Outer skin of an incubator's insulated door. Datum, mm: x from centre line, z above bench, depth behind the door's face.
- Cabinet: 680 wide, top at z = 815, front at depth 92. A ledge below the door ends at z = 57.
- Lock gear reaches depth 60.2; a 1 mm inner frame closes the back.
- Hinge: x = 325, depth 51; 14 mm bushes at top and bottom, seated in stiffer rails inside.
- Upper hinge arm: 20 wide, 5 thick, z = 785, from cabinet to hinge axis. The door swings 141° round it, and is hung by lowering it 14.
- Lever bush, 14 mm: (x -303, z 434), in a sleeve on a 3 mm case that is welded behind the skin. Lock bolt, 6 mm: (-265, 434).
- Control pod: 30 mm grommet at (-290, 653); M4 screws at (-322.5, 797.5), (-293, 588), (-90, 779).
- Sensor, M12: underside, x = -285, depth 15.
- 150 N on the lever.
- 1,500 a year.

A folded tray of 1 mm DC01 suits a large flat face at this volume: laser cut, four sides folded, the rails welded in, then powder coated. It is as wide as the cabinet and 750 mm tall, flush with its top, and clears the ledge by 8 mm. The depth of 62 mm is the lock gear's 60.2, the 1 mm frame and 0.8 of clearance.

The upper hinge arm would stop the door early, so the right side has a slot 47 mm deep and 22 tall. The depth lets the arm in at 141°; the extra height below the arm lets the door be lowered 14 mm when it is hung.

Holes for the hinge and lever bushes are 14.4 mm. They clear the bushes, so the thin skin never acts as a bearing seat. The bolt's hole is 8 mm for a 6 mm bolt, which leaves 1 mm all round.

CAD program (CadQuery, mm):

```python
"""Door shell. y = 0 is the cabinet's front and the door's face is y = -92, so depth behind the face is y + 92."""

from math import cos, radians, tan
import cadquery as cq

WIDTH = 680
TOP = 815
MID = 440
SHEET = 1
HALF = WIDTH / 2
CLEAR4 = 4.6
DOOR_H = 750
DOOR_IN = -30
DOOR_OUT = -92
DOOR_WIDEST = 140.9
DOOR_LOW = TOP - DOOR_H
PIVOT_X = 325
PIVOT_Y = -41
BUSH_D = 14
BRACKET_W = 20
HANG = 14
STRIKER_DZ = 345
LEVER_X = -303
LEVER_Z = 434
LOCK_AT = 38

# places on the door's front, as (x, z)
LEVER = (LEVER_X, LEVER_Z)
POD = (2 - HALF, TOP - 2)
BRACKET_Z = MID + STRIKER_DZ  # the upper bracket
DOOR_SENSOR = (-285, -77, DOOR_LOW)  # on the underside, as (x, y, z); it looks down at the ledge
POD_GROMMET = (POD[0] + 48, POD[1] - 160)
POD_BOSSES = [(15.5, -15.5), (45, -225), (248, -34)]  # right and up from the pod's upper left corner
POD_SCREWS = [(POD[0] + u, POD[1] + v) for u, v in POD_BOSSES]


def pierce(plane, places, d, length=16):
    """Cutters for round holes, centred on their places."""
    return plane.pushPoints(places).cylinder(length, d / 2)


def channel(plane, w, length, t, height):
    """A panel of width w outside, with a bent flange of this height along both sides."""
    return (
        cq.Workplane(plane, origin=(0, DOOR_OUT, MID))
        .moveTo(-w / 2, height)
        .vLineTo(2 * t)
        .tangentArcPoint((2 * t, -2 * t))
        .hLineTo(w / 2 - 2 * t)
        .tangentArcPoint((2 * t, 2 * t))
        .vLineTo(height)
        .hLine(-t)
        .vLineTo(2 * t)
        .tangentArcPoint((-t, -t))
        .hLineTo(-w / 2 + 2 * t)
        .tangentArcPoint((-t, t))
        .vLineTo(height)
        .close()
        .extrude(length / 2, both=True)
    )


thick = DOOR_IN - DOOR_OUT
turn = radians(DOOR_WIDEST - 90)
slot_end = PIVOT_Y - (HALF - PIVOT_X) * tan(turn) - (BRACKET_W / 2 + 1) / cos(turn)  # it clears the upper bracket when wide open

# the flanges stop short of the corners, where the bends would meet
sides = channel("XY", WIDTH, DOOR_H - 4 * SHEET, SHEET, thick)
ends = channel("ZY", DOOR_H, WIDTH - 4 * SHEET, SHEET, thick)

slot = cq.Workplane("XY", origin=(HALF - 2, slot_end, BRACKET_Z - HANG - 4)).box(
    2, DOOR_IN - slot_end, HANG + 8, centered=False
)

level = cq.Workplane("XY")
front = cq.Workplane("XZ", origin=(0, DOOR_OUT, 0))

shell = (
    sides.union(ends)
    .cut(slot)
    .cut(pierce(level, [(PIVOT_X, PIVOT_Y, z) for z in (DOOR_LOW, TOP)], BUSH_D + 0.4))
    .cut(pierce(front, [LEVER], BUSH_D + 0.4))
    .cut(pierce(front, [(LEVER_X + LOCK_AT, LEVER_Z)], 8))
    .cut(pierce(front, [POD_GROMMET], 30))
    .cut(pierce(level, [DOOR_SENSOR], 12.4))
    .cut(pierce(front, POD_SCREWS, CLEAR4))
)

result = shell
```
